- Two bevel wheels in a robot's wrist can be reached only from behind, through their hollow shafts. This piece sits in the front of the wheel and gives an M5 screw something to pull on, so that the wheel is drawn onto its shaft.
- Datum: the wheel's flat front face, at least 30 mm across.
- Wheel bore: 15 mm, with a 0.5 mm chamfer at the front face and a 5 mm keyway that reaches 9.8 mm from the axis. The shaft's end stands 3.3 mm or more inside the bore.
- Screw: M5, from the shaft's side; it may come out at the front.
- Pull: about 6 kN. The piece must stay put while the wheel is handled and the screw is turned.
- Runs in oil. Needed: 3,000 a year.

The pull has to go into the wheel's front face, so the piece is a flanged plug. Its 22 mm head and the bore each lose 0.5 mm to a chamfer, so the head bears on (21² - 16²) x π/4 = 145 mm², less 10 mm² over the keyway, which makes about 44 MPa at 6 kN: little for steel on steel. The head also covers the keyway's end at 9.8 mm radius, so the key can't wander out.

The plug is 15.03 mm across, a light press in the bore, and holds the nut while the wheel is fitted and the screw starts. It is 3 mm long and so stops at least 0.3 mm short of the shaft; the screw then clamps the wheel and not the plug.

Head and plug together are 7 mm, all of it threaded: 1.4 times the screw's diameter, in 42CrMo4. The thread goes right through, so a long screw doesn't bottom. It is turned from bar, drilled and tapped, and oiled.

CAD program (FreeCAD, mm):

```python
"""Draw nut."""

import FreeCAD as App
import Part
from FreeCAD import Vector

LEAD = 0.5  # lead-in chamfer
PRESS = 0.03  # a pressed shaft is so much over its hole

DRAW_NUT_HEAD = 4
head_r = 22 / 2
shank_r = (15 + PRESS) / 2  # pressed into a bevel wheel, which a screw through the cross shaft draws home from outside
shank_top = 3

# The section (radius, height) that is revolved about z, with a chamfer on every free edge
section = [
    (0, -DRAW_NUT_HEAD),
    (head_r - LEAD, -DRAW_NUT_HEAD),
    (head_r, -DRAW_NUT_HEAD + LEAD),
    (head_r, -LEAD),
    (head_r - LEAD, 0),
    (shank_r, 0),
    (shank_r, shank_top - LEAD),
    (shank_r - LEAD, shank_top),
    (0, shank_top),
]
profile = Part.makePolygon([Vector(r, 0, z) for r, z in section + section[:1]])
piece = Part.Face(profile).revolve(Vector(0, 0, 0), Vector(0, 0, 1), 360)

# M5 thread, right through
thread = Part.makeCylinder(5 / 2, 9, Vector(0, 0, -DRAW_NUT_HEAD))

result = piece.cut(thread)
Part.show(result)
```
